Seven cables rise through the middle of a turntable inside an upright tube. This part hangs the tube from the turntable and turns with it. Heights are from the turntable's top face, angles from one common mark.

- Turntable: top face 159.8 mm in diameter; bore 120, with a rubber seal 3 mm down; three M5 on 140, at 70°, 180° and 290°.
- Tube: 80 outside, 64 inside, its end level with the top face; four M4 on 72, at 45°, 135°, 205° and 315°.
- Round the tube: a sleeve that stands still, 85 inside and 95 outside; it ends 4 mm down.
- Above: a liner reaches down to 11 mm, out to 68 mm radius. Its screw heads, on a 116 circle, reach down to 6 mm.
- A surrounding bore of 160 limits the diameter.
- Cables: two of 15 mm, two of 10, two of 7, one of 8.
- Load: 100 N downwards and 5 N m.
- 60 a year, in a dry but dusty place.

The loads are small; the headroom decides the shape. The part is a disc 5 mm thick, which leaves 1 mm under the liner's screw heads. The M5 heads on top of it end at 10 mm, under the liner at 11.

The blank is cut from S235 plate, then turned, because two fits must share one axis. A spigot of 119.8 mm centres it in the turntable. It is 2 mm deep, so it stays 1 mm off the seal and turns 2 mm above the fixed sleeve. Inside the spigot a recess of 80.4 takes the tube's end and centres that too.

The 60 mm bore leaves ample room for the cables, and its edges are broken so they don't cut. It also leaves a full seat under the M4 heads. The outside is 156, inside the surrounding bore. The holes are plain clearance holes, 4.5 and 5.5, and zinc plating keeps off rust.

The part in CadQuery (millimetres):

```python
"""Riser flange."""

import math
import cadquery as cq


def sin(degrees):
    return math.sin(math.radians(degrees))


def cos(degrees):
    return math.cos(math.radians(degrees))


def at_angles(d, angles):
    return [(d / 2 * cos(a), d / 2 * sin(a)) for a in angles]


CLEARANCE = {4: 4.5, 5: 5.5, 6: 6.6, 8: 9, 10: 11, 12: 13.5, 16: 17.5, 20: 22}
PILOT_PLAY = 0.2  # comes off the spigot that centres the flange in the turntable
SLEEVE_TRACK = 95
TABLE_SEAL = (SLEEVE_TRACK, 120, 12)
SMALL_EDGE = 0.5
RISER_D = 80
RISER_PORT_AT = 315
RISER_FLANGE_T = 5
RISER_SPIGOT = 2
RISER_FLANGE_STEPS = [(TABLE_SEAL[1] - PILOT_PLAY, -RISER_SPIGOT, 0), (156, 0, RISER_FLANGE_T)]
RISER_FLANGE_BORES = [(RISER_D + 0.4, -RISER_SPIGOT, 0), (60, 0, RISER_FLANGE_T)]
RISER_SCREW_CIRCLE, RISER_SCREW_ANGLES, RISER_FLANGE_SCREWS = 72, (0, 90, 180, 250), at_angles(140, (70, 180, 290))  # spaced unevenly, so that the tube goes on at one angle only
RISER_SCREWS = at_angles(RISER_SCREW_CIRCLE, [RISER_PORT_AT + a for a in RISER_SCREW_ANGLES])


spigot, plate = [
    cq.Workplane("XY", origin=(0, 0, z0)).circle(d / 2).circle(bore / 2).extrude(z1 - z0)
    for (d, z0, z1), (bore, _, _) in zip(RISER_FLANGE_STEPS, RISER_FLANGE_BORES)
]
spigot = spigot.faces("<Z").edges().chamfer(SMALL_EDGE)
flange = plate.edges("%CIRCLE").chamfer(SMALL_EDGE).union(spigot)

for d, points in ((4, RISER_SCREWS), (5, RISER_FLANGE_SCREWS)):
    flange = (
        flange.faces(">Z")
        .workplane(origin=(0, 0, RISER_FLANGE_T))
        .pushPoints(points)
        .hole(CLEARANCE[d])
    )

result = flange
```
